In a robot's turret a steel vacuum pipe, 4 mm outside and 2.5 inside, stands upright in the middle of a hollow shaft that spins at up to 1700 rpm. This part holds the pipe's lower end and connects it to a 3 mm hose, which arrives from one side through an M3 barb fitting. It sits in a pocket 32.1 mm long and 8 deep, with M3 threads 11 mm either side of the pipe's axis. The pocket is open toward the hose, and its opposite wall stands 7.05 mm from that axis. The shaft's 14 mm bore begins 9 mm above the pocket's floor, and the pipe's tip is 68 mm above it. The pipe's top 11 mm plug into a 4.2 mm bore in the arm's shoulder, which turns slowly on them in an O-ring. The line works at -53 kPa. With two in each robot, 600 are needed a year.

The pipe must stand straight and never touch the shaft, so it needs a long socket, and there is little height below the shaft. I let the socket rise inside the bore. A boss 9 mm across leaves 2.5 mm all round and reaches 18 mm above the pocket's floor. The pipe sits 12 mm deep in a 4.1 mm hole, three times its diameter, and is glued in. The hole's play alone would let the tip lean by 0.5 mm, and the shoulder's bore has only 0.1 mm to spare all round, so a jig must hold the pipe square to the base, and in the middle of it, while the glue sets. The screws' 3.4 mm holes would also let the base slide 0.2 mm toward the hose, so it must be pushed against the pocket's wall while they are tightened. The pipe then stands at most 0.05 mm off along the pocket and 0.05 mm across it, 0.07 mm in all.

The base is 14 × 32 × 8 mm, flush with the pocket and 1 mm under the shaft's end. Its two screws are counterbored 3.2 mm so that their heads stay below the shaft.

A 2.5 mm hole runs on down from the socket and meets the M3 side thread at half the base's height. It is milled from 6061 bar in three set-ups: from above, from below and, for the thread, from the side.

The part in CadQuery (millimetres):

```python
"""Pipe foot. Holds the vacuum pipe upright, clear of the hollow shaft all round; the hose comes to a barb at -x.
z = 0 is the pocket's floor; FLOOR_TOP and PIPE_Z are heights in the robot, where that floor lies at 378."""

import cadquery as cq

PITCH = {2.5: 0.45, 3: 0.5, 4: 0.7, 5: 0.8, 6: 1}
TAP_DRILL = {2.5: 2.05, 3: 2.5, 4: 3.3, 5: 4.2, 6: 5}
CLEARANCE = {2.5: 2.9, 3: 3.4, 4: 4.5, 5: 5.5, 6: 6.6}
COUNTERBORE = {3: 6.2, 4: 8, 5: 9.5, 6: 11}
FLOOR_TOP = 386
PIPE_D = 4
PIPE_Z = 384
PIPE_FOOT_W, PIPE_FOOT_L, PIPE_FOOT_T, PIPE_BOSS_D, PIPE_BOSS_H, PIPE_FOOT_SCREWS = 14, 32, 8, 9, 10, [(0, -11), (0, 11)]
PIPE_FOOT_Z = FLOOR_TOP - PIPE_FOOT_T
PORT_D = 2.5


def tapped(body, plane, m, depth):
    """A thread of that depth along the plane's normal; it is drilled three pitches deeper."""
    return (
        body.copyWorkplane(plane)
        .circle(m / 2)
        .cutBlind(depth)
        .copyWorkplane(plane)
        .circle(TAP_DRILL[m] / 2)
        .cutBlind(depth + 3 * PITCH[m])
    )


top = PIPE_FOOT_T + PIPE_BOSS_H
foot = (
    cq.Workplane("XY")
    .box(PIPE_FOOT_W, PIPE_FOOT_L, PIPE_FOOT_T, centered=(True, True, False))
    .edges("|Z")
    .fillet(3.5)
    .copyWorkplane(cq.Workplane("XY", origin=(0, 0, PIPE_FOOT_T)))
    .circle(PIPE_BOSS_D / 2)
    .extrude(PIPE_BOSS_H)
    .copyWorkplane(cq.Workplane("XY", origin=(0, 0, top)))
    .circle((PIPE_D + 0.1) / 2)
    .cutBlind(-(PIPE_FOOT_Z + top - PIPE_Z))
    .copyWorkplane(cq.Workplane("XY", origin=(0, 0, top)))
    .circle(PORT_D / 2)
    .cutBlind(-(top - PIPE_FOOT_T / 2 + 1))
)
foot = tapped(foot, cq.Workplane("YZ", origin=(-PIPE_FOOT_W / 2, 0, PIPE_FOOT_T / 2)), 3, 5.5)
foot = (
    foot.copyWorkplane(cq.Workplane("XY", origin=(0, 0, PIPE_FOOT_T)))
    .pushPoints(PIPE_FOOT_SCREWS)
    .cboreHole(CLEARANCE[3], COUNTERBORE[3], 3.2, PIPE_FOOT_T)
)

result = foot
```
